Design the right-hand side cover of a robot base, 100 a year, with no large moulds. From the ground under the axle's middle, x is left, y rearward, z up. The wheel's outer face is at x -223. End covers meet this one along edges at y ±232 (z 58), ±254 (z 187) and ±222 (z 374).

A scanner at x 0, y -262, z 196 must see out between z 188 and 226, as far as 30 degrees behind square. A round light, with a ring 195 mm across and 5 mm thick, centres on y 0, z 207. Three 2.9 mm screws on a 90 mm circle, the first 60 degrees from upright, hold it from inside, and its plug passes through a 20 mm hole at z 235. Four 30 mm posts, glued inside, end at x -215 at y ±203, z 136 and y ±163, z 347. The cover comes off by hand and is wiped often.

The cover is a shallow shell, so it is drawn from 3.2 mm ABS sheet and trimmed on a router. Its skin is part of a sphere of 2,400 mm radius with the crown at x -250: a slight dome is stiffer than a flat sheet and wipes clean.

The light sits in a flat-bottomed well 198 mm across, at x -236. The well's inner face is at x -233, 10 mm outside the wheel. A dish 284 mm across blends it into the skin. Three 3.4 mm holes and a 20 mm hole serve the light's screws and plug.

The scanner's slot is cut from the front edge to y -136. There a formed ramp starts at x -215 and leads out to the light. Its rear face lies along the 30 degree edge of the view, so the slot ends without blocking it. The ramp's upper and lower sides have 3 degrees of draft to release from the form.

CAD program (CadQuery, mm):

```python
"""Right cover."""

from math import radians, sqrt, tan
import cadquery as cq

CLEAR = {2.5: 2.9, 3: 3.4, 4: 4.5, 5: 5.5, 6: 6.6, 8: 9}
SKIRT_Z, COVER_TOP, COVER_WALL = 58, 374, 3
SLOT_LOW, SLOT_HIGH = 187, 227  # the scanner's slot is cut 1 inside each of these heights
END_ROWS = [(SKIRT_Z, 338, 197, 301, 232), (120, 346, 200, 309, 247), (SLOT_LOW, 349.5, 202, 312, 254),
            (SLOT_HIGH, 348, 201, 310, 253), (300, 339, 199, 302, 243), (COVER_TOP, 325, 196, 289, 222)]
CROWN_X, CROWN_R = 250, 2400  # the side covers are cut from a sphere
DISC_Z = 207
DISH_R = 142
WELL_R = 99
WELL_X = 236
SLOT_END, RAMP_X, RAMP_DRAFT = -136, 215, 3  # the slot ends at the foot of a ramp, which rises to the channel
SCAN_EDGE = 30  # each edge of the scanner's 240 degrees points so far to the rear
DISC_SCREW_R = 45
LIGHT_PLUG_R = 28


def crown(r, inset=0):
    """x of the side cover at r from the middle of the light disc."""
    return CROWN_X - CROWN_R + sqrt((CROWN_R - inset) ** 2 - r * r)


SIDE_REACH = 330


def ramp_pocket(inset):
    """What the ramp takes out of a body that is inset so far. Its rear face lies along the edge of the scan; the slot trims its front away."""
    def edge(out):
        half = (SLOT_HIGH - SLOT_LOW) / 2 + out * tan(radians(RAMP_DRAFT)) + 0.95 * inset
        front, rear = SLOT_END - 10 - out - 0.41 * inset, SLOT_END + 1 + out * tan(radians(SCAN_EDGE)) + 0.58 * inset
        corners = [(front, DISC_Z - half), (rear, DISC_Z - half), (rear, DISC_Z + half), (front, DISC_Z + half)]
        return cq.Sketch().polygon(corners + corners[:1]).vertices().fillet(3 + 0.7 * inset).reset()

    rise = CROWN_X - RAMP_X
    return (
        cq.Workplane("YZ", origin=(RAMP_X - inset, 0, 0))
        .placeSketch(edge(0), edge(rise).moved(cq.Location(cq.Vector(0, 0, rise))))
        .loft()
    )


def side_body(inset):
    """All that lies behind the side cover's skin: crown, dish, and the ramp and channel that lead the slot to the disc."""
    plane, base = cq.Plane((0, 0, DISC_Z), (1, 0, 0), (0, 1, 0)), 205 - inset
    rim, reach = DISH_R + 0.1 * inset, SIDE_REACH + inset
    body = (
        cq.Workplane(plane)
        .moveTo(crown(rim, inset), rim)
        .threePointArc((crown(240, inset), 240), (crown(reach, inset), reach))
        .lineTo(base, reach)
        .lineTo(base, 0)
        .lineTo(WELL_X - inset, 0)
        .lineTo(WELL_X - inset, WELL_R + 0.1 * inset)
        .close()
        .revolve(360, (0, 0, 0), (1, 0, 0))
    )
    floor, half = WELL_X + 2.5 - inset, (SLOT_HIGH - SLOT_LOW) / 2 + 0.41 * inset
    channel = [(floor, DISC_Z - half), (floor + 20, DISC_Z - half - 20), (floor + 20, DISC_Z + half + 20), (floor, DISC_Z + half)]
    body = body.cut(cq.Workplane("XZ").polyline(channel).close().extrude(SIDE_REACH))
    return body.cut(ramp_pocket(inset))


def side_outline():
    rear = [(row[4], row[0]) for row in END_ROWS]
    front = [(-row[4], row[0]) for row in END_ROWS]
    return (
        cq.Sketch()
        .spline(rear)
        .spline(front)
        .segment(front[0], rear[0])
        .segment(front[-1], rear[-1])
        .assemble()
    )


def side_cover():
    cover = side_body(0).cut(side_body(COVER_WALL))
    cover = cover.intersect(cq.Workplane("YZ").placeSketch(side_outline()).extrude(300))
    slot = (
        cq.Workplane("XY", origin=(200, -300, SLOT_LOW + 1))
        .box(100, SLOT_END + 300, SLOT_HIGH - SLOT_LOW - 2, centered=False)
        .edges("|X")
        .fillet(4)
    )
    disc_place = cq.Plane((WELL_X, 0, DISC_Z), (0, 0, 1), (1, 0, 0))
    screws = cq.Workplane(disc_place).polarArray(DISC_SCREW_R, 60, 360, 3).circle(CLEAR[3] / 2).extrude(-COVER_WALL)
    plug = cq.Workplane(disc_place).moveTo(LIGHT_PLUG_R, 0).circle(20 / 2).extrude(-COVER_WALL)  # the light's plug
    return cover.cut(slot).cut(screws).cut(plug)


result = side_cover().mirror("YZ")
```
